One half of a toy rover's body, carrying its gearbox. 200,000 a year.

Datum: x rearward from mid-body, y up from the ground, z outward from the split; outer face z 23.8.

- Output journal, 6 mm: (0, 40).
- Steel gear pins, 2 mm, to z 22.8: (-1.5, 50.9), (-10.6, 46.7). Their gears end at z 21.2 and 19.4.
- Motor plate, outer face z 14, 1.96 mm slots: (-17, 54.5), (12.5, 40.3).
- Opposite half, 2 mm sockets: round at (13, 31.8); slots at (-13, 31.8), (-10.5, 57.6), (18.5, 57.6).
- In 3.2 mm holes: snap studs, 7.5 mm deep, (±16, 35), 4 N each; arch pin, 5.3 mm deep, (-12, 67).
- End covers seat at x ±21.3; their 2.4 × 5 mm windows centre on z 21.2, y 35.5 and 66.
- Neck stem, 5 mm square, through a deck at y 60.6, x -1.
- A gear, radius 11, turns at (-16, 19), z 0 to 4.5.

Two motor leads pass the deck and get tugged.

Everything inside stands on one 1.8 mm plate, so the ABS moulding parts on the plate's inner face. Deck, floor and posts draw straight out of the core.

Four posts reach the split and end in ribbed pegs 3 mm long. Two standoffs stop at z 14 and peg the motor plate. Two bosses hold the gear pins in 1.98 mm holes, a press fit. The output journal runs in a 6.25 mm hole in the plate itself, with no bush.

Deck and floor are 1.6 mm thick at the plate and thin to about 1.1 mm at the split through draft. The floor is notched to z 5.5, so the gear below has 1 mm beside it. The deck has half of the neck's square opening.

A 3.2 mm cleat lies in the deck with a slot on each side. The leads take a turn and a quarter round it, so at a friction of 0.3 only about a tenth of a tug reaches the motor.

The part in CadQuery (millimetres):

```python
"""Left side. Carries the gearbox."""

from math import atan2, cos, degrees, radians, sin, tan
import cadquery as cq

DRAFT = 0.7
HOLE = 3.2
MOUTH, MOUTH_DEPTH = 4.3, 0.6  # counterbore that leads a pin into each hole
CRUSH, EASE = 0.05, 0.06  # push fits, 20 to 30 N: tight across short ribs, which are trimmed in the tool, and easy between them
RIB_W, RIB_L = 0.9, 1
LEAD_IN = 0.3
LAND = 2.8  # a long push fit is straight over this length and has draft beyond it
COLUMN = 16
WALL = 1.3
HALF = 23.8  # half the body's width, and half the frame's inside
STUD_Z = 35
SEAT, STUD_SEAT = 5.3, 7.5  # depth of the body's sockets for pins and for studs
PINION_L = 9
MESH_B = PINION_L / 2
BODY_HALF, BODY_BOTTOM, BODY_TOP = 21.3, 29, 72
PLATE_T = 1.8
PLATE_IN = HALF - PLATE_T
DECK_Z, SHELF_T = 60.6, 1.6
SHELF_LEAN = PLATE_IN * tan(radians(DRAFT))
OUTPUT_Z = 40
SOCKET_D = 6
SOCKET_PLAY = 0.25
ARCH_PIN = (-12, 67)
UPPER_HOLES = [(s * y, z) for s in (1, -1) for y, z in ((-ARCH_PIN[0], ARCH_PIN[1]), (15, 62.4))]
MIDDLE_Z = 49.6
TAB_X, TAB_W, TAB_H, TAB_Z = 21.2, 2.4, 5, (35.5, 66)
COVER_T = 1.6
POSTS = [(-13, 31.8), (13, 31.8), (-10.5, 57.6), (18.5, 57.6)]  # join the two sides
DATUM_POST = POSTS[1]  # its socket is round; the other three are slots that point at it
POST_D, PEG_D, PEG_L = 4.2, 2, 3
CLEAT, CLEAT_D, CLEAT_L, CLEAT_SLOT = (12, DECK_Z - SHELF_T / 2), 3.2, 4, 1  # the leads pass the deck with a turn round it
FRONT_NOTCH = (-BODY_HALF - 1, -10.5)
GEAR_ROOM = 1  # between the frame's gears and the notches in the floor
FINE_MODULE = 0.5
FINE_PINION = 10
FINE_WHEEL = 30
OUTPUT_TEETH = 34
LAYER = 1.8
COMPOUND_L = 3.5
STAGE = FINE_MODULE * (FINE_PINION + FINE_WHEEL) / 2
LAST_STAGE = FINE_MODULE * (FINE_PINION + OUTPUT_TEETH) / 2
UPPER_PIN_ANGLE = 98
FRONT_PIN_ANGLE = 205
GEAR_PIN_L = 10
GEAR_PIN_X = 12.8
GEAR_PIN_HOLE = 1.98
CARRIER_X = 12.5
CARRIER_T = 1.5
GEARS_X = CARRIER_X + CARRIER_T + 0.1
STANDOFFS = [(-17, 54.5), (12.5, 40.3)]
NECK_BASE = (-1, 68)
FOOT_STEM = 5


def polar(radius, angle, centre=(0, 0)):
    return centre[0] + radius * cos(radians(angle)), centre[1] + radius * sin(radians(angle))


UPPER_PIN = polar(LAST_STAGE, UPPER_PIN_ANGLE, (0, OUTPUT_Z))
FRONT_PIN = polar(STAGE, FRONT_PIN_ANGLE, UPPER_PIN)


def level(z):
    return cq.Workplane("XY", origin=(0, 0, z))


def boss(diameter, end):
    """Stands on the inside of the plate and reaches to z = end, its wall leaning in by the draft angle."""
    length = PLATE_IN - end
    tip = diameter / 2 - length * tan(radians(DRAFT))
    return cq.Workplane(obj=cq.Solid.makeCone(tip, diameter / 2, length, cq.Vector(0, 0, end)))


def ribbed_peg(hole, length, rib_length=RIB_L):
    """Stands down from z = 0, with two ribs and a lead-in at its tip."""
    core = (
        cq.Workplane("XY")
        .circle((hole - EASE) / 2)
        .extrude(-length)
        .faces("<Z")
        .chamfer(LEAD_IN + 0.1 - (CRUSH + EASE) / 2)
    )
    ribs = (
        cq.Workplane("XY")
        .circle((hole + CRUSH) / 2)
        .extrude(-rib_length)
        .intersect(cq.Workplane("XY").rect(RIB_W, 2 * hole).extrude(-rib_length))
    )
    return core.union(ribs)


def facing(at, datum, z=0):
    """A place whose x points away from the datum."""
    return cq.Location((at[0], at[1], z), (0, 0, degrees(atan2(at[1] - datum[1], at[0] - datum[0]))))


def pin_hole(bottom, top, land=0):
    """The kit's hole from bottom to top, with a counterbore at the top. A deep one has draft below a land."""
    r, m, lean = HOLE / 2, MOUTH / 2, 0.05 if land else 0
    low = [(r + lean, bottom)]
    if land:
        low.append((r, top - MOUTH_DEPTH - land))
    high = [(r, top - MOUTH_DEPTH), (m, top - MOUTH_DEPTH), (m, top)]
    return (
        cq.Workplane("XZ")
        .polyline([(0, bottom), *low, *high, (0, top)])
        .close()
        .revolve(360, (0, 0, 0), (0, 1, 0))
    )


def body_side():
    """What both sides share: x along the rover, y up, z from the split to the outer face."""
    sockets = (UPPER_HOLES, HALF - SEAT), ([(COLUMN, STUD_Z), (-COLUMN, STUD_Z)], HALF - STUD_SEAT)
    outline = (
        level(PLATE_IN)
        .polyline([(3, 72.7), (7, 72.7), (8.5, BODY_TOP), (BODY_HALF, BODY_TOP), (BODY_HALF, BODY_BOTTOM), (-BODY_HALF, BODY_BOTTOM),
                   (-BODY_HALF, BODY_TOP), (-13.5, BODY_TOP), (-12, 75), (-7.5, 75), (-6, 72)])
        .threePointArc((-1.7, 70), (3, 72.7))
        .close()
    )
    side = outline.extrude(PLATE_T).faces(">Z").edges().fillet(LEAD_IN)

    # rim along the top
    rim = outline.toPending().extrude(-1.2)
    inside = outline.toPending().offset2D(-WALL, "intersection").extrude(-1.2)
    top = level(PLATE_IN).center(0, 68 + 10 / 2).rect(2 * BODY_HALF - 2 * WALL - 0.4, 10).extrude(-1.2)
    side = side.union(rim.cut(inside).intersect(top))

    # deck, floor and the posts between the sides
    for y in (DECK_Z - SHELF_T / 2, BODY_BOTTOM + SHELF_T / 2):
        side = side.union(level(PLATE_IN).center(0, y).rect(2 * BODY_HALF, SHELF_T).extrude(-PLATE_IN, taper=DRAFT))
    for at in POSTS:
        side = side.union(boss(POST_D, 0).translate((*at, 0)))

    # cove between deck and wall
    centre = (DECK_Z + 2, PLATE_IN - 2.05)
    side = side.union(
        cq.Workplane("YZ")
        .moveTo(DECK_Z - 0.3, centre[1])
        .lineTo(DECK_Z - 0.3, PLATE_IN)
        .lineTo(centre[0], PLATE_IN)
        .threePointArc(polar(2.05, 135, centre), polar(2.05, 180, centre))
        .close()
        .extrude(13, both=True)
    )

    for places, end in sockets:  # for pins and for studs
        for at in places:
            side = side.union(boss(6, end).translate((*at, 0)))

    # tabs for the covers
    side = side.union(
        level(TAB_X)
        .pushPoints([(s * (BODY_HALF + COVER_T - 2.5), z) for s in (1, -1) for z in TAB_Z])
        .box(5, TAB_H, TAB_W)
    )

    for places, end in sockets:
        for at in places:
            side = side.cut(pin_hole(end, HALF, LAND).translate((*at, 0)))
    for x in (COLUMN / 2, -COLUMN / 2):
        side = side.cut(pin_hole(PLATE_IN, HALF).translate((x, MIDDLE_Z, 0)))
    side = side.cut(level(PLATE_IN).center(0, OUTPUT_Z).circle((SOCKET_D + SOCKET_PLAY) / 2).extrude(PLATE_T))

    # half of the neck seat
    return side.cut(cq.Workplane("XY").box(FOOT_STEM, 6, FOOT_STEM).translate((NECK_BASE[0], DECK_Z, 0)))


def floor_notch(y0, y1, depth):
    """Room in the floor for a gear, open toward the split."""
    return cq.Workplane("XY").center((y0 + y1) / 2, BODY_BOTTOM).rect(y1 - y0, 4).extrude(depth, taper=DRAFT)


shoulder = CARRIER_X + CARRIER_T
side = body_side().cut(floor_notch(*FRONT_NOTCH, MESH_B + GEAR_ROOM))

peg = ribbed_peg(PEG_D, PEG_L, rib_length=2 * RIB_L).val()
for at in POSTS:  # their ribs stand across the slots
    side = side.union(cq.Workplane(obj=peg.moved(facing(at, DATUM_POST))))

# the leads are laid round its end, and the right side's deck shuts them in
side = side.union(boss(CLEAT_D + 2 * SHELF_LEAN, 0).translate((*CLEAT, 0)))
for s in (1, -1):
    side = side.cut(
        cq.Workplane("XY")
        .center(CLEAT[0] + s * (CLEAT_D + CLEAT_SLOT + 0.2) / 2, CLEAT[1])
        .rect(CLEAT_SLOT + 0.1, 2 * CLEAT_D)
        .extrude(CLEAT_L, taper=DRAFT)
    )

standoff = cq.Workplane(obj=cq.Solid.makeCone(1.7, 1.8, PLATE_IN - shoulder)).union(ribbed_peg(PEG_D, CARRIER_T)).val()
for at in STANDOFFS:
    side = side.union(cq.Workplane(obj=standoff.moved(facing(at, UPPER_PIN, shoulder))))

for at, start in ((UPPER_PIN, GEARS_X + 2 * LAYER + COMPOUND_L + 0.1), (FRONT_PIN, GEARS_X + LAYER + COMPOUND_L + 0.1)):
    side = side.union(level(start).center(*at).circle(2).extrude(PLATE_IN - start))
    side = side.cut(level(start).center(*at).circle(GEAR_PIN_HOLE / 2).extrude(GEAR_PIN_X + GEAR_PIN_L - start))

result = side
```
